Design the piece that holds a hub motor's fixed axle in its carrier on an indoor delivery robot; 3,000 are needed a year. The 16 mm axle lies in a seat that is open downward, 30 mm long, with a flat 7 mm below the axle's centre, and the carrier has two M6 threads, 12 mm deep, 15 mm to each side of the axle, in the roof of a notch 6.5 mm below that centre. The notch is 46 mm long across the axle, 30 mm wide and 21 mm deep; the wheel's load goes up into the seat, but the motor's peak torque of 12 Nm must be held at the flat, and the piece can be reached only from below.

Torque sets the size here. The flat is 7.7 mm wide, so 12 Nm at its edge, 3.9 mm from the middle, takes a clamping force of 3.1 kN.

A plain bar across the flat gives that with two M6 screws. At 3.1 kN over the 30 mm between them, the bending moment is 23 Nm, and a section 30 mm wide and 10 mm thick sees 47 MPa. 6061-T6 yields at about 240 MPa, which leaves room for tightening the screws harder.

The bar is 44 mm long, 1 mm short of the notch at each end. It bears on the flat 0.5 mm before it could touch the notch's roof, so the whole clamping force reaches the axle. With no shape beyond a block and two 6.6 mm holes, it is sawn from flat bar, drilled in a jig and tumbled.

The part in build123d (millimetres):

```python
"""Axle clamp. Its top, z = 0, bears on the axle's flat, 7 mm below the axle's centre; the axle lies along x, and the screws' heads bear on the underside."""

from build123d import *

BLOCK_W = 30
CLAMP = (BLOCK_W, 44, 10)
CLAMP_SCREW_Y = 15
CLEAR = {2.9: 3.4, 3: 3.4, 3.5: 4.1, 4: 4.5, 5: 5.5, 6: 6.6}
SIDES = (-1, 1)
UP = (0, 0, 1)
DOWN = (0, 0, -1)
UNDER = (Align.CENTER, Align.CENTER, Align.MAX)


def seat(x, y, z, out):
    """Where a hole starts; out points away from the piece."""
    return Location(Plane((x, y, z), z_dir=out))


def pins(seats, d, depth, start=0):
    return [s * Solid.make_cylinder(d / 2, depth, Plane((0, 0, -start), z_dir=DOWN)) for s in seats]


def drill(seats, d, depth=12, start=0):
    """Holes in the piece being built, inward from each seat; start is how far under it they begin."""
    add(pins(seats, d, depth, start), mode=Mode.SUBTRACT)


with BuildPart() as clamp:
    Box(*CLAMP, align=UNDER)
    drill([seat(0, s * CLAMP_SCREW_Y, 0, UP) for s in SIDES], CLEAR[6], CLAMP[2])

result = clamp.part
```
